- Takes the torque of a small robot gearhead to a finger pulley. It gets knocked, and must come off for replacement.
- All stations in mm from the gearhead hub's front face, outward positive.
- Hub: 14 across, coned to 13.5 at its front face, with a 5 H7 bore 2.2 deep. On a 9.8 circle, three M2 threads, and midway between them three 1 mm holes 3.6 deep for pins 4 long.
- M2 countersunk screws with 3.5 heads.
- A fixed shield, 18 across, lies 0.8 behind the hub's face.
- Pulley: needs 8.5 of free shaft, 4 h6, with a flat leaving 3.6 over the outer 7.5, in line with one screw.
- Torque 0.9 N m peak; 100 N sideways at the middle of the free shaft; 300 N inward.
- Indoors, handled, often wiped. Make 1,500 a year.

Knocks and bare hands call for a hard steel that resists rust, so this is 420 stainless, turned in one piece with its disc, hardened and ground. At the foot of the 4 mm shaft the side load gives 100 x 4.25 / 6.28 = 68 MPa in bending, and the torque 900 / 12.6 = 72 MPa in shear, nearer 100 beside the flat. A 0.2 mm fillet eases the corner at the disc.

The disc is 14.8 mm across and 1.3 mm thick. The countersinks, 3.8 mm wide, bury the screw heads and still leave a 0.4 mm land inside the disc's edge chamfer.

Torque goes through the three pins, at 900 / (3 x 4.9) = 61 N each, so the screws only hold the disc down. The pins sit in blind sockets 1 mm deep. The flat floor stops each pin while the disc is pressed on. A ground spigot, 4.995 mm across and 1.5 mm long, does the centring.

The model, in CadQuery:

```python
"""Output shaft. Shaft, disc and centring spigot. Origin: the face that lies on the hub."""

import cadquery as cq

EDGE, FINE_EDGE = 0.2, 0.1
ROOT_R = 0.2
LEAD_IN = 0.3
MOUNT_HOLE = 2.2  # clearance for M2
SPIGOT_PLAY = 0.005  # comes off the ground spigot, which alone centres the shaft in the hub's bore
HUB_PILOT_D = 5
DISC_D, DISC_T = 14.8, 1.3
SHAFT_D, SHAFT_L = 4, 8.5  # h6
FLAT_DEPTH, FLAT_L = 0.4, 7.5
SPIGOT_L = 1.5
DISC_CIRCLE, DISC_SCREWS = 9.8, 3
DISC_SINK_D = 3.8
DISC_PIN_SOCKET = 1  # the pins are pressed onto these flat floors first, and the hub pushes them the same way
PIN_START = 60
PIN_D = 1

spigot, end = HUB_PILOT_D - SPIGOT_PLAY, DISC_T + SHAFT_L

shaft = (
    cq.Workplane("XZ")
    .moveTo(0, -SPIGOT_L)
    .lineTo(spigot / 2 - LEAD_IN, -SPIGOT_L)
    .line(LEAD_IN, LEAD_IN)
    .lineTo(spigot / 2, 0)
    .lineTo(DISC_D / 2 - FINE_EDGE, 0)
    .line(FINE_EDGE, FINE_EDGE)
    .lineTo(DISC_D / 2, DISC_T - EDGE)
    .line(-EDGE, EDGE)
    .lineTo(SHAFT_D / 2 + ROOT_R, DISC_T)
    .tangentArcPoint((-ROOT_R, ROOT_R))
    .lineTo(SHAFT_D / 2, end - LEAD_IN)
    .line(-LEAD_IN, LEAD_IN)
    .lineTo(0, end)
    .close()
    .revolve(360, (0, 0), (0, 1))
)

flat = cq.Workplane("XY", origin=(SHAFT_D / 2 - FLAT_DEPTH, 0, end - FLAT_L)).box(
    SHAFT_D, SHAFT_D, FLAT_L, centered=(False, True, False)
)
shaft = shaft.cut(flat)

# screw holes, sunk from the shaft side
shaft = (
    shaft.copyWorkplane(cq.Workplane("XY", origin=(0, 0, DISC_T)))
    .polarArray(DISC_CIRCLE / 2, 0, 360, DISC_SCREWS)
    .cskHole(MOUNT_HOLE, DISC_SINK_D, 90, depth=DISC_T)
)

# pin sockets from the hub side, each with a fine chamfer at its mouth
shaft = (
    shaft.copyWorkplane(cq.Workplane("XY").workplane(invert=True))
    .polarArray(DISC_CIRCLE / 2, PIN_START, 360, DISC_SCREWS)
    .cskHole(PIN_D, PIN_D + 2 * FINE_EDGE, 90, depth=DISC_PIN_SOCKET)
)

result = shaft
```
